- One endless belt for one side of a 25 kg tracked robot that runs on rock and mud.
- Drive wheel: 148 mm across, 62 mm wide, with 24 notches in each edge, 9 mm wide, 10 deep and 12.5 long. A middle groove is 16 mm wide.
- Idler: 121 mm across, 38 wide, with a 16 mm groove 36.5 deep. It is 764.5 mm ahead of the drive axle and 18 above.
- Five road wheels: 80 mm across, 38 wide, with 16 mm grooves 25 deep.
- Draw it as fitted on rough ground. From the drive axle, the first road wheel is 591 mm ahead and 158 below, and the fourth 258 ahead and 158 below. The fifth is lifted to 114 ahead and 107 below, and under it the belt's middle line arches over a 70 mm radius, centred 126 ahead and 219 below.
- Pull: 200 N peak, plus 27 N of tension.
- It must stay on when the robot turns on the spot.
- Ten a year.

The drive wheel's notches set the pitch. Its 24 notches at the belt's middle line give 19.7 mm, and 104 pitches close the loop at 2,049 mm.

- **Band:** 64 mm wide and 2.5 thick. It carries 227 N / 160 mm² = 1.4 MPa. There are no cords in it, so its stretch at peak pull must be tested.
- **Drive lugs:** a row along each edge, 8 mm high in 10 mm notches. They start 21 mm from the middle, 2 mm clear of the road wheels, and are 10 mm wide at the root and 9 at the tip.
- **Horns:** 23 mm high, one at each pitch. They stand 13 mm wide at the root in the 16 mm grooves, to hold the belt sideways in a turn. They have 1.5 mm of play on each side, so they touch 0.5 mm before the drive lugs would meet the road wheels' sides. Lugs that start 20 mm from the middle would rub on the wheels after 1 mm, before the horns could hold the belt. The horns clear the road wheels' groove floor by 2 mm.
- **Cleats:** 7 mm high, on every second pitch, almost the full width.

All teeth taper, so that they leave the mould. TPU is tough and flexible enough to be peeled off a core in one piece, without a joint.

The part in CadQuery (millimetres):

```python
"""Track belt. One endless moulding: a row of drive lugs along each edge, guide horns between them, cleats outside.

The origin lies 748 mm ahead of the drive axle and 76 below it, in the belt's middle plane. x runs rearward, y up and z across the belt.
"""

import math
import cadquery as cq

PIVOT_X = [83 + 111 * k for k in range(5)]
ARM_L = 111
POSE = [48, 48, 48, 48, 16]
WHEEL_D = 80
IDLER = (-16.5, 94)
IDLER_D = 121
OUTPUT, DRIVE = (641, 44), (748, 76)
CHAIN_PITCH = 12.7
CHAIN_LINKS = 42
SMALL_TEETH = 18
LARGE_TEETH = 30
DRIVE_D = 148
DRIVE_TEETH = 24
BELT_W, BELT_T, BELT_TEETH = 64, 2.5, 104  # unstretched, its middle line has the notches' pitch of 19.7
HORN = ((5, 13), (2, 5), 23)  # length and width at the root, at the tip, height
TOOTH, TOOTH_Y = ((5.5, 10), (3.5, 9), 8), 26  # 2 clear of the road wheels' sides, so that the horns, with 1.5 of play, touch first
CLEAT = ((5, 62), (3.5, 50), 7)
DRAPE, DRAPE_R = (622, -143), 70


def polar(r, angle, at=(0, 0)):
    return (at[0] + r * math.cos(math.radians(angle)), at[1] + r * math.sin(math.radians(angle)))


def heading(a, b):
    return math.degrees(math.atan2(b[1] - a[1], b[0] - a[0]))


def wheel_at(k):
    return polar(ARM_L, -POSE[k], (PIVOT_X[k], 0))


def sprocket_r(teeth):
    return CHAIN_PITCH / 2 / math.sin(math.pi / teeth)


REACH = (DRIVE[0] - OUTPUT[0], DRIVE[1] - OUTPUT[1])


def wrap(circles):
    """A band laid anticlockwise round (centre, radius) circles, on the far side of those with a negative radius: the heading of each straight run."""
    return [heading(a, b) - math.degrees(math.asin((rb - ra) / math.dist(a, b))) for (a, ra), (b, rb) in zip(circles, circles[1:] + circles[:1])]


def belt_circles():
    half = BELT_T / 2
    return [(DRIVE, DRIVE_D / 2 + half), (IDLER, IDLER_D / 2 + half), (wheel_at(0), WHEEL_D / 2 + half), (wheel_at(3), WHEEL_D / 2 + half),
            (DRAPE, -DRAPE_R), (wheel_at(4), WHEEL_D / 2 + half)]


def belt_stations():
    """Place and heading of each row of teeth on the belt's middle line; the first lies in a notch of the drive wheel."""
    circles, legs = belt_circles(), []
    runs = wrap(circles)
    for k, (centre, r) in enumerate(circles):
        turn = (runs[k] - runs[k - 1]) % 360 if r > 0 else -((runs[k - 1] - runs[k]) % 360)
        after, r_after = circles[(k + 1) % len(circles)]
        start = polar(r, runs[k] - 90, centre)
        legs += [(math.radians(turn) * r, centre, r, runs[k - 1]), (math.dist(start, polar(r_after, runs[k] - 90, after)), start, 0, runs[k])]
    length, stations, notch = sum(leg[0] for leg in legs), [], 360 / DRIVE_TEETH
    first = math.radians((sprocket_turns()[1] - runs[-1] + 90) % notch + 4 * notch) * circles[0][1]
    for n in range(BELT_TEETH):
        s, k = (first + n * length / BELT_TEETH) % length, 0
        while s > legs[k][0]:
            s, k = s - legs[k][0], k + 1
        _, point, r, way = legs[k]
        way += math.degrees(s / r) if r else 0
        stations.append((polar(r, way - 90, point) if r else polar(s, way, point), way))
    return stations


def chain_pins():
    """The chain's pins about the motor output, anticlockwise from where it runs onto the large sprocket."""
    small, large = sprocket_r(SMALL_TEETH), sprocket_r(LARGE_TEETH)
    top, bottom = wrap([(REACH, large), ((0, 0), small)])
    on_large, on_small = (top - bottom) % 360 * LARGE_TEETH / 360, (bottom - top) % 360 * SMALL_TEETH / 360
    run, pins = (CHAIN_LINKS - on_large - on_small) / 2, []
    for s in range(CHAIN_LINKS):
        if s < on_large:
            pins.append(polar(large, bottom - 90 + s * 360 / LARGE_TEETH, REACH))
        elif s < on_large + run:
            pins.append(polar((s - on_large) * CHAIN_PITCH, top, polar(large, top - 90, REACH)))
        elif s < on_large + run + on_small:
            pins.append(polar(small, top - 90 + (s - on_large - run) * 360 / SMALL_TEETH))
        else:
            pins.append(polar((s - on_large - run - on_small) * CHAIN_PITCH, bottom, polar(small, bottom - 90)))
    return pins


def sprocket_turns():
    """How far the small and the large sprocket of the chain drive are turned for the rollers to lie in their seats. The drive wheel turns with the large one."""
    pins = chain_pins()
    return heading((0, 0), min(pins)), heading(REACH, pins[0])


def band(circles):
    """The outline of a band round (centre, radius) circles: straight runs and arcs."""
    runs = wrap(circles)
    outline = cq.Workplane("XY").workplane(offset=-BELT_W / 2).moveTo(*polar(circles[0][1], runs[-1] - 90, circles[0][0]))
    for k, (centre, r) in enumerate(circles):
        turn = (runs[k] - runs[k - 1]) % 360 if r > 0 else -((runs[k - 1] - runs[k]) % 360)
        outline = outline.threePointArc(*[polar(r, runs[k - 1] - 90 + turn * f, centre) for f in (0.5, 1)])
        if k < len(circles) - 1:
            after, r_after = circles[k + 1]
            outline = outline.lineTo(*polar(r_after, runs[k] - 90, after))
    return outline.close()


def belt_tooth(root, tip, height):
    """A tapered block that stands on the belt's face and points along +Y, its foot sunk in the band."""
    return (
        cq.Workplane("ZX")
        .workplane(offset=BELT_T / 2 - 0.6)
        .rect(root[1], root[0])
        .workplane(offset=height + 0.6)
        .rect(tip[1], tip[0])
        .loft(ruled=True)
    )


def belt_band(grow):
    return band([(centre, r + grow) for centre, r in belt_circles()])


rows = [cq.Location((x, y, 0), (0, 0, 1), way) for (x, y), way in belt_stations()]
belt = belt_band(BELT_T / 2).extrude(BELT_W).cut(belt_band(-BELT_T / 2).extrude(BELT_W))

horn, lug, cleat = belt_tooth(*HORN), belt_tooth(*TOOTH), belt_tooth(*CLEAT).rotate((0, 0, 0), (0, 0, 1), 180)
inner = [horn, lug.translate((0, 0, -TOOTH_Y)), lug.translate((0, 0, TOOTH_Y))]
teeth = [tooth.val().moved(row) for row in rows for tooth in inner]
teeth += [cleat.val().moved(row) for row in rows[::2]]

result = belt.union(cq.Workplane("XY").newObject(teeth))
```
